A drone's wing has plastic skins only 0.5 mm thick, which can't hold their shape alone. This part fills the section over the body and supports them. One per aircraft, 100 a year.

Datum: u forward from the trailing edge, w up from the chord plane, y from the centreline, in mm. The section is NACA 3413 with a chord of 389, constant here, but each face stands further out, evenly from 0 at the nose to 0.6 at the blunt trailing edge. Ribs close both ends with their faces at y ±115. The main spar, a 34 tube, crosses at u 205, w 9; it is already in place when this part is fitted from above. A 10 tube is pushed through later at u 92, w 6.8.

At each end a connector holder reaches in from the rib to y 84. It fills u 125 to 174, up to w 13, and is open downward, over an opening of 48 x 26 mm in the lower skin. Air load at 3 g is 0.9 kPa. Weight matters.

The skins need support nearly everywhere but little strength, so I use rigid foam, routed from a block on both faces. It lies 0.1 mm inside the skins, for glue.

To save weight I cut eleven flutes from below, which leave 2 mm of roof at their shallower side under the upper skin and webs of about 4 mm down to the lower one. The widest flute is 30 mm and the spar's slot 34 mm. Across either, 0.9 kPa bends the lower skin by about 0.1 mm at most when it is bonded at both edges. The nose stays solid for 11 mm, where both skins meet and need backing.

The spar's seat is a slot 34.2 mm wide, open below, so the core drops over the spar and bonds to it. One flute, from u 81 to 102, leaves the rear tube a free way. At each end a pocket from u 106 to 184, cut up to w 15, clears the connector holder by about 2 mm at the top. It also takes the webs away, so the lower skin is bare there over 78 x 42 mm, the 42 from core to rib, all round the connector's opening. Beside that opening, a strip of 42 mm bonded at both ends bends by up to 0.3 mm under 0.9 kPa, the most under this part.

CAD program (CadQuery, mm):

```python
"""Middle core."""

import math
import cadquery as cq

BOND = 0.1
ROOT_CHORD = 389
WING_THICK = 0.13
WING_CAMBER = 0.03
TE_HALF = 0.6
SKIN = 0.5  # bonded to a core of rigid foam
CORE_START, CORE_ROOF, CORE_WEB, CORE_NOSE = 12, 2, 4, 12  # a core is fluted from below, and leaves a roof, webs and a solid nose
FLUTES, NOSE_FLUTES_U = ((30, 52), (56, 77), (81, 102), (106, 123), (127, 150), (154, 184)), 226  # from u, to u; those ahead of the spar start at the last u and share the room up to the solid nose evenly
NOSE_FLUTES = 5
SPAR = (205, 9)
SPAR_D = 34
HARD_RIB = 10
ROOT_PLUG_Y = 95
ROOT_WAY = (44, 22)
WING_BOLT_Y = 120
POCKET_FLOOR = 15
HALF_LENGTH = WING_BOLT_Y - HARD_RIB / 2 - BOND


def height(u, face):
    """The upper (1) or lower (-1) face of a NACA four-digit section, u ahead of its blunt trailing edge."""
    s = min(max(1 - u / ROOT_CHORD, 0), 1.05)
    half = 5 * WING_THICK * (0.2969 * math.sqrt(s) - 0.126 * s - 0.3516 * s ** 2 + 0.2843 * s ** 3 - 0.1036 * s ** 4)
    mean = WING_CAMBER * (s * (0.8 - s) / 0.16 if s < 0.4 else (0.2 + 0.8 * s - s * s) / 0.36)
    return ROOT_CHORD * (mean + face * half) + face * TE_HALF * s


def foil(face, inset=0, start=0, count=24):
    """Points of one face from u = start to the nose, inset along the normal."""
    points = []
    for k in range(count):
        u = start + (ROOT_CHORD - start) * math.sin(math.pi / 2 * k / count)
        rate = (height(u + 0.01, face) - height(u - 0.01, face)) / 0.02
        lean = face * inset / math.hypot(1, rate)
        points.append((u + lean * rate, height(u, face) - lean))
    return points + [(ROOT_CHORD - inset, 0)]


def flute(u0, u1):
    """As deep as leaves the roof under the upper skin."""
    return u0, u1, round(min(height(u, 1) for u in (u0, u1)) - SKIN - BOND - CORE_ROOF, 1)


pitch = (ROOT_CHORD - CORE_NOSE + CORE_WEB - NOSE_FLUTES_U) / NOSE_FLUTES
ahead = [(NOSE_FLUTES_U + k * pitch, NOSE_FLUTES_U + (k + 1) * pitch - CORE_WEB) for k in range(NOSE_FLUTES)]

top = foil(1, SKIN + BOND, CORE_START - 2)
bottom = foil(-1, SKIN + BOND, CORE_START - 2)
core = (
    cq.Workplane("XZ")
    .spline(top, parameters=list(range(len(top))))
    .spline(bottom[::-1], parameters=list(range(len(bottom))))
    .close()
    .extrude(HALF_LENGTH, both=True)
)
core = core.cut(cq.Workplane("XY").box(40, 300, 200).translate((CORE_START - 20, 0, 0)))

for u0, u1, floor in [flute(*ends) for ends in (*FLUTES, *ahead)]:
    core = core.cut(
        cq.Workplane("XZ")
        .moveTo(u0, -30)
        .rect(u1 - u0, floor + 30, centered=False)
        .extrude(HALF_LENGTH, both=True)
    )

# the spar's seat, open below
seat_d = SPAR_D + 2 * BOND
core = core.cut(
    cq.Workplane("XZ")
    .moveTo(SPAR[0], SPAR[1] - 20)
    .slot2D(40 + seat_d, seat_d, 90)
    .extrude(HALF_LENGTH, both=True)
)

# socket pockets, open at the ends
u0, u1 = FLUTES[3][0], FLUTES[5][1]
start, end = ROOT_PLUG_Y - ROOT_WAY[1], WING_BOLT_Y + 10
core = core.cut(
    cq.Workplane("XY", origin=(0, 0, POCKET_FLOOR))
    .pushPoints([((u0 + u1) / 2, s * (start + end) / 2) for s in (-1, 1)])
    .rect(u1 - u0, end - start)
    .extrude(-50)
)

result = core
```
